Behind a patch panel, this part holds the right end of a cable bar and offers a rear-facing M4 earth point in a dry rack; 30,000 are needed a year. Take x right, y rearward and z up from a point 220.5 mm right of the middle of the panel's front. A plate's back at y 10 takes its two M3 screws at x −6, z 15.5 and −14.5, and the last jack needs x below −9, z −8.2 to 11.2 clear; the bar's top lies at z −12 from y 108 to 146, with 3 mm rivets at x −6, y 116 and 138, loaded with 25 N down and 50 N sideways, while cables keep inboard of x −15, the rack limits x to 4.5, flanges limit z to ±20.2 up to y 12.6, and nothing may pass y 170.

The earth current passes through it, so it is left unpainted: 1.5 mm S235, folded in a progressive die, tumbled and nickel plated.

The foot is 6 mm wide beside the jack. Two lugs, above and below the jack's opening, reach x −10 to take the screws. The web is 38 mm high at the foot.

Sideways load governs. As a free cantilever the web would see 50 × 102 / (25.5 × 1.5² / 6), about 530 MPa, at the lip's bend relief. The lip therefore widens from 6 to 12.5 mm between y 50 and 90, and with both rivets makes a stiff corner at the bar. I then estimate 175 MPa at the relief. That is a thin margin on 235 and has to be tested.

The tail folds inward as a tab 11 mm high at the top edge, above the bar and beside the cables. A drawn collar lengthens its M4 thread from 1.5 to 2.8 mm, four turns.

The part in CadQuery (millimetres):

```python
"""Right arm."""

import cadquery as cq

T = 1.5  # all pieces
REAR_R = 1.5
CORNER_R = 3
BREAK_R = 0.8
HEIGHT = 43.65
DEPTH = 152
STANDOFF_L = 7
EARTH_THREAD = 4
PAN_H = 3.1
WASHER_T = 0.5
RIVET_D = 3
LATCH_Y = T + STANDOFF_L  # face to retaining plate: the jack's nose ends just under the face
FLANGE_L = 441
SCREW_X, SCREW_Z, SCREW_PITCH = 214.5, 0.5, 30
CLEARANCE_D = 3.6
ARM_X, ARM_H = FLANGE_L / 2, 38  # ARM_X: inner faces
ARM_BOTTOM, ARM_TOP = SCREW_Z - ARM_H / 2, SCREW_Z + ARM_H / 2
FOOT_Y, FOOT_W = LATCH_Y + T, 6  # the foot passes beside the end jack, with a lug over it and a lug under it
LUG_W, LUG_L, LUG_R = ARM_H - SCREW_PITCH, 10, 2  # LUG_R: at its root
LIP_Y, LIP_END, LIP_Z, LIP_R = 28, 144, -12, 2  # LIP_Z: its underside
LIP_W, GUSSET_W, GUSSET_YS = 6, 12.5, (50, 90)  # behind the jacks it widens, against a sideways pull of the cables
LIP_RELIEF_R = 3
TAIL_Y = DEPTH - PAN_H - WASHER_T  # the earth tab faces the rear, above and beside the cables
EARTH_L, EARTH_H, EARTH_X, COLLAR_H = 16.5, 11, 211.5, 1.3
EARTH_Z = ARM_TOP - EARTH_H / 2
BAR_Y = 127
RIVET_X, RIVET_PITCH, RIVET_HOLE_D = ARM_X - 2 * RIVET_D, 22, 3.2


def row(count, pitch, middle=0):
    return [middle + (i - (count - 1) / 2) * pitch for i in range(count)]


SCREW_ZS = row(2, SCREW_PITCH, SCREW_Z)
RIVET_YS = row(2, RIVET_PITCH, BAR_Y)

# Origin where its inner plane meets the face's centre line
bend, relief_y, earth_bottom = REAR_R + T, LIP_Y - 2 * LIP_RELIEF_R, ARM_TOP - EARTH_H

# web, with the foot and the earth tab folded in
inside = (
    cq.Workplane("XY", origin=(T - EARTH_L, FOOT_Y + T, ARM_BOTTOM))
    .box(EARTH_L - T, TAIL_Y - FOOT_Y - 2 * T, ARM_H, centered=False)
    .edges("|Z and >X")
    .fillet(REAR_R)
)
arm = (
    cq.Workplane("XY", origin=(T - EARTH_L, FOOT_Y, ARM_BOTTOM))
    .box(EARTH_L, TAIL_Y - FOOT_Y, ARM_H, centered=False)
    .edges("|Z and >X")
    .fillet(bend)
    .cut(inside)
)

# its outline, with the lip's bend relief
web = (
    cq.Workplane("YZ")
    .moveTo(0, ARM_BOTTOM)
    .lineTo(relief_y, ARM_BOTTOM)
    .lineTo(relief_y, LIP_Z + bend)
    .threePointArc((LIP_Y - LIP_RELIEF_R, LIP_Z + bend + LIP_RELIEF_R), (LIP_Y, LIP_Z + bend))
    .lineTo(LIP_END, LIP_Z + bend)
    .lineTo(LIP_END, earth_bottom)
    .lineTo(DEPTH, earth_bottom)
    .lineTo(DEPTH, ARM_TOP)
    .lineTo(0, ARM_TOP)
    .close()
    .extrude(EARTH_L, both=True)
)
web = web.edges(cq.selectors.NearestToPointSelector((0, relief_y, ARM_BOTTOM))).fillet(CORNER_R)
web = web.edges(cq.selectors.NearestToPointSelector((0, LIP_END, earth_bottom))).fillet(BREAK_R)
arm = arm.intersect(web)

# the foot, cut back to its two lugs
foot = cq.Workplane("XZ", origin=(0, FOOT_Y, 0))
lugs = (
    foot.pushPoints([(0, z) for z in SCREW_ZS])
    .rect(2 * LUG_L, LUG_W)
    .extrude(-T)
    .edges("|Y")
    .fillet(CORNER_R)
)
scrap = (
    foot.moveTo(T - FOOT_W - EARTH_L / 2, 0)
    .rect(EARTH_L, HEIGHT)
    .extrude(-T)
    .cut(lugs)
    .edges("|Y and >X")
    .filter(lambda e: abs(e.Center().z - SCREW_Z) < SCREW_PITCH / 2)
    .fillet(LUG_R)
)
screw_holes = (
    foot.pushPoints([(SCREW_X - ARM_X, z) for z in SCREW_ZS])
    .circle(CLEARANCE_D / 2)
    .extrude(-T)
)
arm = arm.cut(scrap).cut(screw_holes)
arm = arm.edges("|Y and <X").fillet(CORNER_R)

# lip: its bend, then its flat
quarter = cq.Workplane("XY", origin=(-REAR_R, LIP_Y, LIP_Z)).box(
    bend, LIP_END - LIP_Y, bend, centered=False
)
lip_bend = (
    cq.Workplane("XZ", origin=(-REAR_R, LIP_Y, LIP_Z + bend))
    .circle(bend)
    .circle(REAR_R)
    .extrude(LIP_Y - LIP_END)
    .intersect(quarter)
)
lip = (
    cq.Workplane("XY", origin=(0, 0, LIP_Z))
    .polyline([
        (-REAR_R, LIP_Y), (-REAR_R, LIP_END), (T - GUSSET_W, LIP_END), (T - GUSSET_W, GUSSET_YS[1]),
        (T - LIP_W, GUSSET_YS[0]), (T - LIP_W, LIP_Y),
    ])
    .close()
    .extrude(T)
    .edges("|Z and (not >X)")
    .fillet(LIP_R)
    .faces(">Z")
    .workplane(origin=(0, 0, 0))
    .pushPoints([(RIVET_X - ARM_X, y) for y in RIVET_YS])
    .hole(RIVET_HOLE_D)
)
arm = arm.union(lip_bend).union(lip)

# drawn collar, tapped M4
earth = cq.Workplane("XZ", origin=(EARTH_X - ARM_X, TAIL_Y, EARTH_Z))
arm = arm.union(earth.circle((EARTH_THREAD + T) / 2).extrude(T + COLLAR_H))
arm = arm.cut(earth.circle(EARTH_THREAD / 2).extrude(T + COLLAR_H))

result = arm
```
